If both switch and drive fail, the nut of a vertical ball screw must run against something solid at each end of its stroke. The screw, 16 mm in diameter, turns in an aluminium channel 64 mm wide, with its axis 25 mm in front of the channel's floor. The floor is 12 mm thick and can be tapped. The nut's housing is 52 mm wide and its back passes 5 mm in front of the floor. Its plain underside meets the lower stop. On its upper side lies the nut's flange with four M5 cap screws, and the heads of the rear two meet the upper stop: they are 8.5 mm in diameter, 13.4 mm to each side of the middle and centred 11.6 mm in front of the floor. A rubber pad, 50 x 12 x 4 mm, is glued to the face that the nut meets. At its peak the motor pushes with 2.2 kN. Grease and some metal dust are present. Two per machine, or 600 a year, and the same piece should serve at the top and at the bottom.

The stop has to reach far enough out to catch the nut, and not so far that it touches the screw. The screw's surface is 17 mm from the floor, so I make the stop 15 mm deep and keep 2 mm free. At the bottom the nut's housing then overlaps it by 10 mm. At the top the two screw heads overlap it by 7.65 mm of their 8.5; they may cut into the pad, but the steel behind it still stops them.

A plain steel block does this: S235, milled to 60 x 15 x 14 mm and zinc-plated. It has 2 mm of play on each side in the channel. The 14 mm height carries the pad's face squarely.

Two M6 screws pass through it into the floor, 20 mm to each side of the middle, clear of the ball screw. Tightened to about 9 kN each, with a friction of 0.15, they hold 2.7 kN against the motor's 2.2 before the stop slips. The holes lie at half height, so the block is symmetrical and simply turns over for the other end.

The part in FreeCAD (millimetres):

```python
"""Z stop. Lies across the channel, behind the screw; the nut runs against its pad."""

import FreeCAD as App
import Part
from FreeCAD import Vector

Y = Vector(0, 1, 0)
CLEARANCE = {3: 3.4, 4: 4.5, 5: 5.5, 6: 6.6, 8: 9, 10: 11}


def pair(half, middle=0):
    return [middle - half, middle + half]


CHANNEL_HALF = 32
Z_STOP_H = 15
Z_STOP_T = 14
Z_STOP_SCREWS = [Vector(x, -Z_STOP_H, -Z_STOP_T / 2) for x in pair(20)]


def holes(d, points, way, depth):
    return [Part.makeCylinder(d / 2, depth, p, way) for p in points]


half = CHANNEL_HALF - 2
part = Part.makeBox(2 * half, Z_STOP_H, Z_STOP_T, Vector(-half, -Z_STOP_H, -Z_STOP_T))
part = part.cut(holes(CLEARANCE[6], Z_STOP_SCREWS, Y, Z_STOP_H))

result = part
Part.show(result)
```
